In the nut of a ball screw slide, 2.381 mm balls run on a 10.5 mm circle round a 10 mm screw with a right-hand groove of 10 mm lead, and after one and a half turns something must lift them out, carry them under the screw and feed them back in at the other end, in both directions and at up to 1.2 m/s. Taking the screw's axis as datum, the balls leave and enter at axis height, moving down or up at the groove's lead angle, 17 degrees off the vertical, at two points 10.5 mm apart across the screw and 15 mm apart along it. The block round the nut ends 14 mm below the axis, and a 1 mm plate with screw heads 1.35 mm high must fit under the part within that; 3,000 a year, running in grease.

A bent tube gives the balls one smooth path with no joints. I use stainless tube of 3.5 mm with a 0.3 mm wall: its 2.9 mm bore leaves a ball 0.5 mm of freedom, enough to get round the bends of 5.25 mm radius.

The legs stand 18.6 mm apart. That is 0.2 mm beyond each pickup point along the screw, because the balls leave the groove at its lead angle. The cross run lies 9.65 mm below the axis, so the tube's underside is at 11.4 mm and plate and screw heads fit above the 14 mm limit.

The ends do the delicate work. Both are scooped out to 10.6 mm round the screw, 0.3 mm clear of it, except for a narrow tongue that dips into the groove and lifts the balls. The mouths are countersunk to 3.2 mm, so an arriving ball doesn't strike the rim.

CAD program (CadQuery, mm):

```python
"""Return tube.

The origin is the middle of the cross run's centre line, with x along that run and z up. The screw's axis
passes over it at z = 9.65, turned 34 degrees from x toward y. AXIS_Z and TUBE_Z are heights above the slide's base.
"""

import math
import cadquery as cq

AXIS_Z = 23
LEAD = 10
BALL_CIRCLE = 10.5
NUT_TURNS = 1.5
TUBE_D, TUBE_WALL, TUBE_BEND, TUBE_Z = 3.5, 0.3, 5.25, 13.35  # return tube
SCOOP_D = 10.6
TONGUE_D = 1.6
TUBE_SHIFT = 0.2  # each leg stands a little beyond its pickup, as the balls leave the groove at the lead angle
BELL_D, BELL_ANGLE = 3.2, 60  # both mouths are countersunk, clear of the arriving balls
TUBE_SPAN = math.hypot(BALL_CIRCLE, NUT_TURNS * LEAD + 2 * TUBE_SHIFT)
TUBE_ANGLE = math.degrees(math.atan2(NUT_TURNS * LEAD + 2 * TUBE_SHIFT, BALL_CIRCLE))
TUBE_LEG = AXIS_Z - TUBE_Z


def groove_turn(core):
    """The round core, of that diameter, of one turn of the ball track about z, starting on +x at z = 0."""
    helix = cq.Wire.makeHelix(LEAD, LEAD, BALL_CIRCLE / 2)
    around = math.pi * BALL_CIRCLE
    start = cq.Plane(origin=(BALL_CIRCLE / 2, 0, 0), xDir=(0, -LEAD, around), normal=(0, around, LEAD))
    return cq.Workplane(start).circle(core / 2).sweep(helix, isFrenet=True)


def tube_line(leg=TUBE_LEG):
    """The return tube's centre line: a U in the xz plane, open upward."""
    return (
        cq.Workplane("XZ")
        .moveTo(-TUBE_SPAN / 2, leg)
        .lineTo(-TUBE_SPAN / 2, TUBE_BEND)
        .tangentArcPoint((TUBE_BEND, -TUBE_BEND))
        .lineTo(TUBE_SPAN / 2 - TUBE_BEND, 0)
        .tangentArcPoint((TUBE_BEND, TUBE_BEND))
        .lineTo(TUBE_SPAN / 2, leg)
        .wire()
    )


tube = (
    cq.Workplane("XY", origin=(-TUBE_SPAN / 2, 0, TUBE_LEG))
    .circle(TUBE_D / 2)
    .circle(TUBE_D / 2 - TUBE_WALL)
    .sweep(tube_line())
)
bell_depth = BELL_D / 2 / math.tan(math.radians(BELL_ANGLE / 2))
for x in (-TUBE_SPAN / 2, TUBE_SPAN / 2):
    tube = tube.cut(
        cq.Solid.makeCone(BELL_D / 2, 0, bell_depth, pnt=cq.Vector(x, 0, TUBE_LEG), dir=cq.Vector(0, 0, -1))
    )

# Both ends are scooped round the screw, but for a tongue that dips into its groove and lifts the balls out
scoop = cq.Workplane("XY").cylinder(2 * TUBE_SPAN, SCOOP_D / 2)
core = groove_turn(TONGUE_D)
for turn in (-1, 0):
    scoop = scoop.cut(core.translate((0, 0, turn * LEAD)))
angle = math.radians(TUBE_ANGLE)
screw = cq.Plane(origin=(0, 0, TUBE_LEG), xDir=(0, 0, -1), normal=(math.sin(angle), math.cos(angle), 0))
tube = tube.cut(cq.Workplane(obj=scoop.val().moved(cq.Location(screw))))

result = tube
```
